Two of these members tie the hull sides of a tracked snow blower together, 400 a year, and are welded between inner faces 514 mm apart. Each backs up a pair of plate ribs that carry the track units outside the hull, with the track's middle 80 mm from the side's outer face; the rear one also has a lug welded at mid-span, through which the lift actuator pushes it horizontally with up to 6 kN. They are powder coated with the hull, in an oven, and then live in wet snow and salt.

The actuator's push decides the section. If the ends were hinged, 6,000 N at the middle of 514 mm would give 6,000 × 514 / 4 = 771 N m. A 40 × 40 × 3 square tube has a section modulus of about 4.7 cm³, so that is 165 MPa, below the 235 of plain S235; welded ends bring it lower. A closed section also takes the twist that the ribs put in, and its flat faces suit fillet welds.

It is stock tube, sawn square to 514 mm. Welding shuts both ends, so I drill one 6.5 mm hole in the middle of the underside. It vents the tube in the oven and drains it later. There it lies on the neutral axis of the horizontal bending, so it costs almost no strength.

The part in FreeCAD (millimetres):

```python
"""Cross tube, drawn along z from its middle; in the hull it lies across the machine, with y up."""

import FreeCAD as App
import Part
from FreeCAD import Vector

HULL_T, HULL_Y = 3, 260
INSIDE_Y = HULL_Y - HULL_T
CROSS_TUBE, CROSS_WALL = 40, 3


def rounded_bar(side, radius):
    bar = Part.makeBox(side, side, 2 * INSIDE_Y, Vector(-side / 2, -side / 2, -INSIDE_Y))
    return bar.makeFillet(radius, [e for e in bar.Edges if e.BoundBox.ZLength > side])


outside = rounded_bar(CROSS_TUBE, 2 * CROSS_WALL)
inside = rounded_bar(CROSS_TUBE - 2 * CROSS_WALL, CROSS_WALL)
tube = outside.cut(inside)
tube = tube.cut(Part.makeCylinder(6.5 / 2, CROSS_TUBE, Vector(0, 0, 0), Vector(0, -1, 0)))  # vent and drain

result = tube
Part.show(result)
```
